A robot's last wrist axis needs a mark by which a sprung feeler finds its zero. The mark sits behind the axis's rotating carrier, in fluid grease, and turns with it at up to 184°/s. Measured from the carrier's back face and axis, there is a pilot Ø60.04 × 8 mm, three M6 threads 12 mm deep on Ø82, one of them in line with the zero, and a Ø6 dowel standing 8 mm proud at 41 mm radius, opposite the zero. The feeler points radially inward 5 mm behind the face. Its Ø5 tip has a 90° point, and it needs a rim at 53 mm radius to rest 1 mm clear when retracted. Yearly need: 1,000.

A flat ring is enough, so it is laser cut from S235; only the surfaces that locate it are milled. It is 10 mm thick, which puts the feeler's line in the middle of the rim, and Ø106 outside, as the feeler asks.

The Ø60 bore presses onto the pilot and centres the ring. The dowel must then fix only the angle, so it enters a radial slot 6.02 mm wide and 8 mm long. A round hole would fight the pilot over the centre. The screws pass through Ø7.5 holes and do no locating.

The notch is a 90° V, 1.5 mm deep, matching the feeler's point. An error of 0.01 mm at the rim is 0.011° of the axis, so the notch is milled, not left as cut by the laser.

CAD program (FreeCAD, mm):

```python
"""A6 notch ring. Its face at z = 10, where the bore has its lead-in, lies on the carrier's back face; z = 0 is the side away from the carrier."""

import math
import FreeCAD as App
import Part
from FreeCAD import Vector

LEAD_IN = 0.8


def spaced(count):
    return tuple(180 / count + k * 360 / count for k in range(count))


NOTCH_DEEP = 1.5
outside, bore, screws, turn = 106, 60, (82, 6, spaced(3)), -60
NOTCH_RING_T = 10  # behind the A4 and A6 carriers
RING_SLOT = (6.02, 2)
UP = Vector(0, 0, 1)


def polar(r, angle, x=0, y=0):
    return x + r * math.cos(math.radians(angle)), y + r * math.sin(math.radians(angle))


def circle_of(circle, angles):
    return [polar(circle / 2, a) for a in angles]


def prism(points, start, end):
    """Extrudes an outline (x, y) between two heights."""
    corners = [Vector(x, y, start) for x, y in points]
    return Part.Face(Part.makePolygon(corners + corners[:1])).extrude(UP * (end - start))


# ring section with the lead-in at the top of the bore
section = [
    Vector(bore / 2, 0, 0),
    Vector(outside / 2, 0, 0),
    Vector(outside / 2, 0, NOTCH_RING_T),
    Vector(bore / 2 + LEAD_IN, 0, NOTCH_RING_T),
    Vector(bore / 2, 0, NOTCH_RING_T - LEAD_IN),
]
ring = Part.Face(Part.makePolygon(section + section[:1])).revolve(Vector(0, 0, 0), UP, 360)

# screw holes
circle, thread, angles = screws
for x, y in circle_of(circle, [a - turn for a in angles]):
    ring = ring.cut(Part.makeCylinder((thread + 1.5) / 2, NOTCH_RING_T + 2, Vector(x, y, -1)))

# slot
r = RING_SLOT[0] / 2
x1, x2 = (side * RING_SLOT[1] / 2 - circle / 2 for side in (-1, 1))
slot = Part.Wire([
    Part.LineSegment(Vector(x1, -r, -1), Vector(x2, -r, -1)).toShape(),
    Part.Arc(Vector(x2, -r, -1), Vector(x2 + r, 0, -1), Vector(x2, r, -1)).toShape(),
    Part.LineSegment(Vector(x2, r, -1), Vector(x1, r, -1)).toShape(),
    Part.Arc(Vector(x1, r, -1), Vector(x1 - r, 0, -1), Vector(x1, -r, -1)).toShape(),
])
ring = ring.cut(Part.Face(slot).extrude(UP * (NOTCH_RING_T + 2)))

# its notch is on +x: 45 degree flanks, run 1 mm out past the rim, and a 0.04 mm wide floor
floor_x, rim_x = outside / 2 - NOTCH_DEEP + 0.02, outside / 2 + 1
notch = [(floor_x, -0.02), (rim_x, -NOTCH_DEEP - 1), (rim_x, NOTCH_DEEP + 1), (floor_x, 0.02)]
ring = ring.cut(prism(notch, -2, NOTCH_RING_T + 2))

result = ring
Part.show(result)
```
